The hub joins a magnet rotor to a propeller and turns with them in sea water at 2,700 rpm, both ways, with up to 0.9 N·m and about 50 N of thrust. Measure aft from the rotor's front end. The rotor is 31 mm outside, 23.2 inside and 30.4 long. The propeller's bore is 36.4 mm from 7.4 to 30.4 mm, with two opposed keys 5.6 mm wide, 10 long and 2.3 high at its front. A retaining ring of 36.1 mm bore ends at 7.1 mm, and two 3 mm pins at 4.4 mm, a quarter turn from the keys, lock it to the rotor. A fixed can, 22.2 mm across, ends at 33.4 mm. Behind it, two flanged bushes of 10 mm outside diameter have their flanges' inner faces at 34.7 and 58.4 mm. We build 100 each year.

Acetal keeps its size in water, does not corrode and turns cleanly. Magnet seat and bush bore are cut in one chucking, because any offset between them would eat the coupling's small running gap.

The front is a sleeve, 36 mm outside and 31.05 mm inside, between rotor and propeller. Behind the propeller it steps up to 39 mm, and that shoulder takes the thrust one way; the retaining ring takes it the other way.

Two 6 mm slots, open at the front, receive the keys 2.1 mm deep. At 0.9 N·m each key carries about 26 N on 21 mm², little over 1 MPa. The pin holes are a quarter turn away, in full wall. A 24.2 mm room clears the end of the can by 1 mm, and the tail tapers to 28.5 mm.

The model, in build123d:

```python
"""Propeller hub. Z runs aft, and the magnet rotor's front end lies at z = 131.6."""

from build123d import *

BREAK = 0.3  # broken edge
CAN_END = 165
OUTER_MAGNET = (23.2, 31)
HUB_AT, HUB_SLEEVE, HUB_D, CONE_AT, CONE_D, HUB_END = 133, 36, 39, 169, 28.5, 190
HUB_SLOT = 6
HUB_SLOT_END = 149.5
BUSH = (8, 10, 7.5, 15, 1)  # bore, outside, length, flange and its thickness
HUB_FLOOR = CAN_END + 0.3 + BUSH[4]
HUB_RING_D = 41
HUB_PIN, HUB_PIN_AT = (3, 8, 0.6), 136  # ISO 8752: diameter, length and wall
PROP_END = 162
UP = (Align.CENTER, Align.CENTER, Align.MIN)


def half_section(*corners):
    """The half section of a turned piece about Z, from corners (diameter, z) or (diameter, z, chamfer)."""
    spots, points = [Vector(c[0] / 2, c[1]) for c in corners], []
    for k, (corner, spot) in enumerate(zip(corners, spots)):
        if len(corner) == 3:
            points += [spot + (other - spot).normalized() * corner[2] for other in (spots[k - 1], spots[(k + 1) % len(spots)])]
        else:
            points.append(spot)
    with BuildSketch(Plane.XZ) as section:
        Polygon(*points, align=None)
    return section.sketch


HUB_PIN_PLACES = [Rot(0, 0, turn) * Pos(HUB_RING_D / 2 - 0.1, 0, HUB_PIN_AT) * Rot(0, 90, 0) for turn in (90, 270)]

magnet, room = OUTER_MAGNET[1] + 0.05, OUTER_MAGNET[0] + 1
with BuildPart() as hub:
    revolve(half_section((magnet, HUB_AT, BREAK), (HUB_SLEEVE, HUB_AT, BREAK), (HUB_SLEEVE, PROP_END), (HUB_D, PROP_END), (HUB_D, CONE_AT), (CONE_D, HUB_END),
                         (BUSH[1], HUB_END, BREAK), (BUSH[1], HUB_FLOOR, BREAK), (room, HUB_FLOOR), (room, PROP_END), (magnet, PROP_END)), Axis.Z)
    with Locations((0, 0, HUB_AT)):  # drive the propeller
        Box(HUB_D, HUB_SLOT, HUB_SLOT_END - HUB_AT, align=UP, mode=Mode.SUBTRACT)
    with Locations(HUB_PIN_PLACES[0]):
        Hole(HUB_PIN[0] / 2)

result = hub.part
```
